Where the robot's turret turns on its base, the wiring harness rises through a fixed upright steel sleeve. Please design what keeps the harness from rubbing on that steel.

Datum is the sleeve's lower end. The sleeve has a 40 mm bore, chamfered 0.5 mm at both ends, and is 137 mm long; its top end face is 42.5 mm across. The turret turns round it, and has a 48 mm hole whose upper edge lies at 136 mm. There is free space below the sleeve and above it.

The harness is a braided bundle about 13 mm thick, lightly greased. It bends away at both ends, and twists as the turret swings 168° each way, at up to 177°/s. Your part goes in from above, after the sleeve is in place, and must not creep out or turn. We build 400 robots a year, with one in each.

The harness slides and twists on this part for its whole life, so I use acetal: it is slippery and unharmed by grease. It is turned from tube.

The outside is 40.1 mm for the 40 mm bore. That light press holds it at first without glue or screws, but not for life. Acetal slackens under a steady squeeze, and in 40 mm it shrinks about 0.004 mm per degree more than steel, so 25 °C of cooling takes up even a new liner's 0.1 mm. With the press alone, nothing would then keep it from creeping up. So the 4 mm below the sleeve has a rim 41.6 mm across, as the chamfered mouth is already 41 mm wide. It begins 0.5 mm below the steel, to allow for tolerances in length, keeps its full width for 1 mm, so that the bore doesn't scrape off the edge that catches, and tapers to 39 mm at its tip: it is squeezed 4% on its way through the bore, and snaps out under the sleeve's lower edge. Against turning, it goes in dry: even when loose, it grips the steel at a radius of 20 mm, while the greased harness drags at 17.5 mm. The bore is 35 mm, which leaves a wall of 2.5 mm and plenty of room round a 13 mm bundle.

Steel edges at the sleeve's ends would do the most harm, so the liner covers both. It stands 4 mm out below. On top a 4 mm collar rests on the sleeve's end face and sets the depth when it is pushed in from above. The collar is 44 mm across, 2 mm clear of the turning hole all round. The bore's mouths are chamfered, 1.5 mm below and 2.5 mm at the top.

The part in FreeCAD (millimetres):

```python
"""J1 liner."""

import FreeCAD as App
import Part
from FreeCAD import Vector

J1_SLEEVE_BORE = 40
J1_SLEEVE_LENGTH = 137
# diameter and height of each corner, chamfers included
J1_LINER = [(35, -4 + 1.5), (35 + 2 * 1.5, -4),
            (39, -4), (41.6, -1.5), (41.6, -0.5), (J1_SLEEVE_BORE + 0.1, -0.5), (J1_SLEEVE_BORE + 0.1, J1_SLEEVE_LENGTH),
            (44, J1_SLEEVE_LENGTH), (44, J1_SLEEVE_LENGTH + 4 - 1), (44 - 2 * 1, J1_SLEEVE_LENGTH + 4),
            (35 + 2 * 2.5, J1_SLEEVE_LENGTH + 4),
            (35, J1_SLEEVE_LENGTH + 4 - 2.5)]  # keeps the harness off the sleeve's steel; its rim snaps out under the sleeve

points = [Vector(diameter / 2, 0, z) for diameter, z in J1_LINER]
profile = Part.Face(Part.makePolygon(points + points[:1]))

result = profile.revolve(Vector(0, 0, 0), Vector(0, 0, 1), 360)
Part.show(result)
```
